Design the fixed axle for the free-running wheels of a small tracked washing robot, which needs 2,400 a year. It stands between two side plates whose inner faces are 74 mm apart and sets that distance. An M6 screw through each plate holds it. Two ball bearings, 12 mm bore and 8 mm wide, with inner rings 17.1 mm across, sit with their inner faces 22 mm either side of the middle. They slide onto it by hand, the second as it is pressed into the wheel, whose bore between them is 24 mm. In the worst place, at the front of the track in hard reverse, the wheel loads the axle with 860 N. Dirty water reaches it all its life.

Wet and never repainted, the axle is stainless 303, turned from bright bar and passivated; this grade cuts freely, which counts at 2,400 a year.

A 16 mm collar, 44 mm long, stands between the bearings. Its shoulders touch only the 17.1 mm inner rings and place them 22 mm from the middle. The journals are 11.98 mm, so the rings slide on by hand.

The overall length of 74 mm lets the end faces butt against both plates, so the M6 screws clamp the plates to a fixed distance without a separate spacer bar. Each end is tapped 15 mm deep, which leaves about 3 mm of wall round the thread.

Each bearing passes on 430 N, centred 11 mm from its plate. That is 4.7 N m on a hollow section of 158 mm³, or 30 MPa, far below yield. The axle is symmetrical, so it cannot be fitted the wrong way round.

The model, in CadQuery:

```python
"""Axle."""

import math
import cadquery as cq

EDGE = 0.5  # lead-in chamfer
SHAFT_D = 12
B6001 = (12, 28, 8, 17.1)
COLLAR_D = 16
SLIP = 0.02
JOURNAL = SHAFT_D - SLIP
TRACK_W = 60
SEAT_Y = TRACK_W / 2 - B6001[2]
PLATE_Y = 37
AXLE_TAP = 15


def drilled(d, depth, pilot, pilot_depth):
    """Half section of a blind tapped hole that goes down from z = 0, with the tap drill's point."""
    return (
        cq.Workplane("XZ")
        .polyline([(0, 0), (0, -pilot_depth - 0.3 * pilot), (pilot / 2, -pilot_depth), (pilot / 2, -depth), (d / 2, -depth), (d / 2, 0)])
        .close()
    )


TAP_DRILL = {3: 2.5, 4: 3.3, 5: 4.2, 6: 5, 8: 6.8, 10: 8.5}
PITCH = {3: 0.5, 4: 0.7, 5: 0.8, 6: 1, 8: 1.25, 10: 1.5}


def tap_drill_depth(m, depth):
    return depth + math.ceil(2.5 * PITCH[m])


def tapped(m, depth):
    """The room of a blind metric thread."""
    return drilled(m, depth, TAP_DRILL[m], tap_drill_depth(m, depth)).revolve(360, (0, 0, 0), (0, 1, 0))


collar = cq.Workplane("XY").circle(COLLAR_D / 2).extrude(SEAT_Y, both=True)
hole = tapped(6, AXLE_TAP).translate((0, 0, PLATE_Y))

axle = (
    cq.Workplane("XY")
    .circle(JOURNAL / 2)
    .extrude(PLATE_Y, both=True)
    .faces("<Z or >Z")
    .edges()
    .chamfer(EDGE)
    .union(collar)
    .cut(hole)
    .cut(hole.mirror("XY"))
)

result = axle
```
